Each tine of a scrap grab is worked by a hydraulic cylinder, which hangs by a fork from the part wanted here; 280 are needed a year. From the axis of the fork's 50 mm pin, the drum's outer wall (960 mm across, upright) is 65 mm inward, and the underside of the top flange is 85 mm up and overhangs the wall by 20 mm. The fork is 52 mm wide inside and closed 60 mm below the pin, the cylinder leans outward by 19 to 28 degrees as it works, pushing with 110 kN and pulling with 46 kN about once a minute, and a hardened bush, 60 mm outside and 50 mm long, is to be pressed in for the pin.

The push goes mostly upward, 65 mm out from the wall, so the lug needs height where it is welded. I cut it from 50 mm S355 plate, which leaves 1 mm on each side in the fork.

It stands 147 mm high on the wall and also meets the flange's overhang. The upward part of the push bends that root with 104 kN × 65 mm / (50 × 147² / 6) = 38 MPa.

The outer end has a radius of 50 mm and clears the closed end of the fork by 10 mm. Beside the 60 mm bore 20 mm of steel remain, and the pull gives 46,000 / (2 × 20 × 50) = 23 MPa there. The bore is finished after welding, so that heat cannot pull the pin's axis out of line.

The part in build123d (millimetres):

```python
"""Cylinder lug."""

import math
from build123d import *

TOP_R, TOP_Z = 545, 2570                    # the cylinder's upper pin
WAIST_T = 20
WAIST_Z = 1985
UPPER_D = 960
UPPER_H = 650
LID_D = 1000
UPPER_Z = WAIST_Z + WAIST_T
FLANGE_Z = UPPER_Z + UPPER_H
LUG_T, LUG_R, LUG_DOWN, LUG_SEAT = 50, 50, 62, 60


def sin(degrees):
    return math.sin(math.radians(degrees))


def cos(degrees):
    return math.cos(math.radians(degrees))


def polar(length, degrees):
    return Vector(length * cos(degrees), length * sin(degrees))


def heading(v):
    return math.degrees(math.atan2(v.Y, v.X))


def touching(point, radius, side):
    """Where a line from point touches a circle about the origin; side 1 is anticlockwise from the point."""
    return polar(radius, heading(point) + side * math.degrees(math.acos(radius / point.length)))


back = UPPER_D / 2 - TOP_R
top, heel = Vector((LID_D - UPPER_D) / 2 + back, FLANGE_Z - TOP_Z), Vector(back, -LUG_DOWN)
with BuildPart() as lug:
    with BuildSketch():
        with BuildLine():
            over, under = touching(top, LUG_R, -1), touching(heel, LUG_R, 1)
            Polyline(over, top, (back, top.Y), heel, under)
            ThreePointArc(under, (LUG_R, 0), over)
        make_face()
    extrude(amount=LUG_T, dir=(0, 0, 1))
    Hole(LUG_SEAT / 2)

result = lug.part
```
